Seal wanted for the service lid on a robot's sloping cabinet top. Dripping water gets into the seam round the lid and must not get further.

Dimensions are from the lid opening's middle and lower edge. The opening is 308 x 258 mm; the lower corners have a 50 mm radius, the upper ones 12 mm. Behind it lies a steel ledge that reaches 4 mm inside the opening's edge. The lid comes to rest on this ledge. A flat frame reaches 28 mm inside the edge, and with the lid tightened 1.5 mm remains between the two.

Six M4 studs on the lid pass through this space: at ±80 mm, 21 and 237 mm up, and at ±133 mm, 129 mm up. The lid is 1.5 mm sheet, pulled in by thumb nuts, so the seal must be soft. It stays in place when the lid comes off. 100 a year.

Thumb nuts and thin sheet can't press a hard rubber, so this is closed-cell foam, which yields easily and doesn't soak up water. It is laser-cut from sheet in one ring without a joint, and glued to the frame.

The foam is 2 mm thick. When the lid rests on its ledge, 1.5 mm is left, so the foam is squeezed by a quarter. The ledge sets that at the lid's edge. The studs pull 17 mm further in, where only foam lies under the sheet, so a nut turned hard bends the lid and squeezes the foam more round the stud. The nuts are turned only until the lid lies on its ledge.

The ring starts 6 mm inside the opening's edge, which keeps it 2 mm clear of the ledge; foam caught there would hold the lid up. It runs in to 28 mm, the full width of the frame. At 22 mm wide it surrounds all six studs, whose holes are 5.5 mm. Outside each hole about 12 mm of foam still stands between the stud and the wet seam.

The model, in FreeCAD:

```python
"""Lid gasket, drawn unsqueezed. x = 0 is the opening's middle; y = 0 lies 14 mm below the opening's lower edge, and z = 0 is the lid's outer face."""

import FreeCAD as App
import Part
from FreeCAD import Vector

SIDES = (-1, 1)
CLEAR = {2: 2.4, 2.5: 2.9, 3: 3.4, 4: 4.5, 5: 5.5, 6: 6.6, 8: 9}  # ISO 273 medium

SKIN = 1.5
DOOR_R = 12
MAGNET_Y = 80
LID_Y, LID_LOW, LID_HIGH, LID_R = 154, 14, 272, 50
LID_LEDGE = 4
LID_FLANGE = 28
STUD_INSET = 21
GASKET_T = 2
LID_STUDS = [(s * x, y) for s in SIDES for x, y in ((MAGNET_Y, LID_LOW + STUD_INSET), (LID_Y - STUD_INSET, (LID_LOW + LID_HIGH) / 2), (MAGNET_Y, LID_HIGH - STUD_INSET))]


def upright_edges(solid, y, z):
    """The upright edges at y, whose middles lie at height z."""
    return [e for e in solid.Edges if abs(e.CenterOfMass.y - y) < 1e-4 and abs(e.CenterOfMass.z - z) < 1e-4]


def lid_block(gap, z0, z1):
    """The lid's outline, drawn in by gap, from z0 to z1."""
    y, low, high = LID_Y - gap, LID_LOW + gap, LID_HIGH - gap
    middle = (z0 + z1) / 2
    block = Part.makeBox(2 * y, high - low, z1 - z0, Vector(-y, low, z0))
    block = block.makeFillet(LID_R - gap, upright_edges(block, low, middle))
    return block.makeFillet(max(DOOR_R - gap, 3), upright_edges(block, high, middle))


outer = LID_LEDGE + 2
inner = LID_FLANGE
top = GASKET_T - 2 * SKIN
thickness = GASKET_T
holes = CLEAR[5]

part = lid_block(outer, top - thickness, top)
part = part.cut(lid_block(inner, top - thickness - 1, top + 1))
for x, y in LID_STUDS:
    part = part.cut(Part.makeCylinder(holes / 2, thickness + 2, Vector(x, y, top - thickness - 1)))

result = part
Part.show(result)
```
